Front half of the smooth outer skin of an underwater glider; seawater fills the space inside. x runs aft from the nose tip, in mm.
- Meets the aft skin at x = 1194, where that is 300 outside and 290 inside diameter.
- Eight M4 screws at x = 1208, every 45° from 22.5°, pass steel sleeves in the aft skin. The sleeves' feet stand at radius 143.5 and must be clamped there.
- Nothing may reach aft of x = 1235.
- Clears the pressure hull: radius 101 at x = 480, 117 at 620, 130 at 758, then 131.
- Four rubber pads on the hull at x = 418 centre it. They reach radius 96 when free and work squeezed by 1 to 3.
- The 570 N glider rests through it on four cradle seats, 20 wide, at x = 612 and 1176.
- Floods and drains by itself; low drag.
- 30 a year.

A hollow body 1.2 m long, 30 times a year, suits rotation moulding. HDPE weighs about as much as water, so the flooded skin hardly disturbs the trim. The wall is 5 mm; the cradle seats press on it with only about 0.1 MPa.

The outside is an ogive of 4850 mm radius with a blunter nose, and runs straight from x = 1117. It keeps the inside just clear of the hull's cone.

Behind the joint the skin steps in to a tongue of radius 143.5. That leaves 1.5 mm under the aft skin, because no tool forms a moulding's inside. The tongue ends at x = 1222 with a slight taper, so the aft skin slides on.

Eight 5.8 mm holes take self-tapping M4 inserts of 6.5 mm. The sleeves bear on the inserts' faces, so the screws can't draw them out. A 12 mm hole in the tip floods and drains the nose. The part is moulded closed, and the lid beyond the tongue is milled away.

CAD program (build123d, mm):

```python
"""Fore fairing."""

import math
from typing import NamedTuple
from build123d import *

AFT = (1, 0, 0)
UP = (0, 0, 1)


def sin(angle):
    return math.sin(math.radians(angle))


def cos(angle):
    return math.cos(math.radians(angle))


def tan(angle):
    return math.tan(math.radians(angle))


def polar(radius, angle, about=(0, 0)):
    return about[0] + radius * cos(angle), about[1] + radius * sin(angle)


def moved(point, way, distance):
    return tuple(p + w * distance for p, w in zip(point, way))


def against(way):
    return tuple(-w for w in way)


def facing(point, way):
    """A place whose -z points along way: that of a screw, or of the hole that takes it."""
    across = Vector(way).cross(Vector(UP if abs(way[0]) > 0.99 else AFT))
    return Plane(point, x_dir=across, z_dir=against(way)).location


class Drilling(NamedTuple):
    """A hole from its mouth along way. pitch: it is tapped; run_out: plain core hole under a blind thread; coned: it ends in the drill's point."""
    at: tuple
    way: tuple
    d: float
    depth: float
    sink: float = 0
    pitch: float = 0
    run_out: float = 0
    blind: bool = False
    reamed: bool = False
    coned: bool = False
    sink_angle: float = 90

    def from_behind(self):
        return self._replace(at=moved(self.at, self.way, self.depth), way=against(self.way))


def drills(holes, proud=0.6):
    """The solids that a list of holes takes out of a piece."""
    tools = []
    for h in holes:
        r, core, flare = h.d / 2, (h.d - h.pitch) / 2, round(tan(h.sink_angle / 2), 9)
        mouth = [(h.sink / 2 + proud * flare, proud), (r, (r - h.sink / 2) / flare)] if h.sink else [(r, proud)]
        end = h.depth + (0 if h.blind else 0.8)
        foot = [(r, -end), (core, -end), (core, -end - h.run_out), (0, -end - h.run_out - h.coned * core * tan(31))] if h.run_out else [(r, -end), (0, -end - h.coned * r * tan(31))]
        section = Face(Wire.make_polygon([(u, 0, v) for u, v in [(0, proud), *mouth, *foot]]))
        tools.append(Solid.revolve(section, 360, Axis.Z).moved(facing(h.at, h.way)))
    return tools


def outline(points, plane=Plane.XY):
    """A closed sketch through points (u, v); (u, v, radius) is reached by an arc, clockwise if the radius is positive."""
    with BuildSketch(plane) as sketch:
        with BuildLine():
            for a, b in zip(points, [*points[1:], points[0][:2]]):
                if len(b) == 3:
                    RadiusArc(a[:2], b[:2], b[2])
                elif math.dist(a[:2], b) > 1e-6:
                    Line(a[:2], b)
        make_face()
    return sketch.sketch


def backwards(points):
    """The same line of points and arcs, run the other way."""
    return [points[-1][:2], *((*a[:2], -b[2]) if len(b) == 3 else a[:2] for a, b in zip(points[-2::-1], points[:0:-1]))]


def round_piece(outside, inside=None):
    """The section to revolve about x: the outside and the bore, both listed from front to back."""
    return outline([*outside, *backwards(inside or [(outside[0][0], 0), (outside[-1][0], 0)])])


BODY_R = 150
WALL = 5
SEAM = 1194
FORE_ARC, FORE_ARC_END, FORE_PATCHES = 4850, 1117, 12
NOSE_ARC, NOSE_ARC_END = 650, 100
AFT_ARC, AFT_ARC_START = 1275, 1230
SEAM_GAP = 0.6
PIN_SLEEVE = 6.5
TONGUE_R, TONGUE_END, TONGUE_TAPER, TONGUE_TIP_R = BODY_R - PIN_SLEEVE, 1222, 6, 142  # the fore fairing's tongue under the aft one
SEAM_SCREW_X = 1208
FAIRING_SCREW_ANGLES = [22.5 + 45 * k for k in range(8)]
INSERT_HOLE = 5.8
FLOOD_HOLE = 12  # in the tip: the fore fairing floods and drains by it


def skin_slope(x):
    """Degrees by which the skin leans in toward the tail, between the nose and the neck."""
    return math.degrees(math.asin(min(x - FORE_ARC_END, 0) / FORE_ARC + max(x - AFT_ARC_START, 0) / AFT_ARC))


def skin_r(x):
    return BODY_R - (FORE_ARC if x < SEAM else AFT_ARC) * (1 - cos(skin_slope(x)))


def on_skin(x, angle, depth=0):
    """A point at a depth under the skin, and the way into the body there."""
    lean = skin_slope(x)
    way = (-sin(lean), *polar(-cos(lean), angle))
    return moved((x, *polar(skin_r(x), angle)), way, depth), way


def fore_line(depth):
    """Tip, nose arc and ogive, at a depth under the skin."""
    lean = -skin_slope(NOSE_ARC_END)
    cx, cr = NOSE_ARC_END + NOSE_ARC * sin(lean), skin_r(NOSE_ARC_END) - NOSE_ARC * cos(lean)
    tip = (NOSE_ARC ** 2 - cx ** 2 - cr ** 2) / (2 * (NOSE_ARC - cx))
    turn = math.degrees(math.atan2(-cr, tip - cx))
    ogive = [(*polar(FORE_ARC - depth, 90 + lean * k / FORE_PATCHES, (FORE_ARC_END, BODY_R - FORE_ARC)), FORE_ARC - depth + k) for k in range(FORE_PATCHES)]  # arcs of all but equal radius
    return [(depth, 0), (*polar(tip - depth, turn, (tip, 0)), tip - depth), (*polar(NOSE_ARC - depth, 90 + lean, (cx, cr)), NOSE_ARC - depth), *ogive[::-1]]


SEAM_INSERTS = [Drilling(*on_skin(SEAM_SCREW_X, a, PIN_SLEEVE), INSERT_HOLE, WALL) for a in FAIRING_SCREW_ANGLES]
NOSE_HOLE = [Drilling((0, 0, 0), AFT, FLOOD_HOLE, 2 * WALL)]


def fore_outside():
    step = SEAM - SEAM_GAP
    return [*fore_line(0), (step, BODY_R), (step, TONGUE_R), (TONGUE_END - TONGUE_TAPER, TONGUE_R), (TONGUE_END, TONGUE_TIP_R)]


step = SEAM - SEAM_GAP
inside = [*fore_line(WALL), (step - WALL - 1, BODY_R - WALL), (step - WALL + 1.1, TONGUE_R - WALL + 1.5), (step - 1.8, TONGUE_R - WALL),
          (TONGUE_END - TONGUE_TAPER, TONGUE_R - WALL), (TONGUE_END, TONGUE_TIP_R - WALL)]
with BuildPart() as fairing:
    revolve(round_piece(fore_outside(), inside), Axis.X)
    add(drills(SEAM_INSERTS + NOSE_HOLE), mode=Mode.SUBTRACT)

result = fairing.part
```
